On each side of a drone's landing gear a short boom swings between upright and straight out. Design the mount that holds its hinge on the rail and stops it at both ends of that swing.

Datum: the rail's axis; x outward, z up, y along the rail.

- The rail is an 18 x 1 mm aluminium tube with a 3.4 mm cross hole at y = 4, along x.
- The boom's hinge end is a blade 13 mm wide and 8 mm thick, between y = -4 and +4. It turns on an M5 bolt along y, at z = 21. Its lower end is rounded, 6.2 mm below the bolt.
- The blade's sides are straight to 12.3 mm from the bolt's axis; beyond that it widens.

Held out level, the boom loads the hinge with up to 3.6 N m in flight. Friction must be able to hold it upright. The same part serves left and right. It works among fertiliser dust; 200 a year.

The mount has to grip a tube, carry a pivot and stop the blade twice. One milled block of 6061 does all of it.

The block is 24 mm wide, 42 mm high and 16 mm thick, bored 18.1 mm for the rail. It is bonded there, and an M3 bolt through its middle stops it from turning if the bond fails. That bolt then sees 3,600 / 18 = 200 N at each tube wall.

A step 8 mm deep takes the blade. Its inner wall, 6.5 mm from the pivot, stops the boom upright. Its floor, 6.5 mm below the pivot, stops it level. The floor ends 12 mm out, just before the blade widens, and there it carries 3,600 / 12 = 300 N.

Behind the step 8 mm of metal remains, with a 5.1 mm hole for the pivot bolt. The blade is drawn against this face, which gives the friction. The step's inner corner has a 3.2 mm radius for the cutter. Hard anodising protects the rubbing faces.

The model, in CadQuery:

```python
"""Boom clamp. Bonded and bolted to the side rail. The two walls of its step stop the boom, up and out."""

import cadquery as cq

TUBE_D = 18
SEAT_PLAY = 0.1
CLEAR = {3: 3.4, 4: 4.5, 5: 5.5}  # ISO 273 medium
FILLET = 3.2
LEAD_IN = 0.5
BOOM_CLAMP_HALF = 12
BOOM_CLAMP_TOP = 30
BOOM_CLAMP_T = 16
BOOM_PIVOT_Z = 21
KNUCKLE_HALF = 6.5
KNUCKLE_T = 8

BOOM_BOLT_Y = (BOOM_CLAMP_T - KNUCKLE_T) / 2

half, far = BOOM_CLAMP_HALF, 2 * BOOM_CLAMP_TOP
front = cq.Workplane("XZ", origin=(0, -KNUCKLE_T / 2, 0))
side = cq.Workplane("YZ", origin=(half, 0, 0))

clamp = (
    cq.Workplane("XY", origin=(-half, -KNUCKLE_T / 2, -half))
    .box(2 * half, BOOM_CLAMP_T, half + BOOM_CLAMP_TOP, centered=False)
    .edges("|Y").edges("<Z").fillet(8)
    .edges("|Y").edges(">Z").fillet(3)
)

step = (
    cq.Workplane("XY", origin=(-KNUCKLE_HALF, 0, BOOM_PIVOT_Z - KNUCKLE_HALF))
    .box(far, KNUCKLE_T, far, centered=(False, True, False))
    .edges("|Y").edges("<X").edges("<Z").fillet(FILLET)
)
clamp = clamp.cut(step)

# The tube's seat with its lead-in
seat_d = TUBE_D + SEAT_PLAY
clamp = clamp.copyWorkplane(front).pushPoints([(0, 0)]).cskHole(seat_d, seat_d + 2 * LEAD_IN, 90)

# Boom pivot and clamp bolt
clamp = clamp.copyWorkplane(front).pushPoints([(0, BOOM_PIVOT_Z)]).hole(5.1)
clamp = clamp.copyWorkplane(side).pushPoints([(BOOM_BOLT_Y, 0)]).hole(CLEAR[3])

result = clamp
```
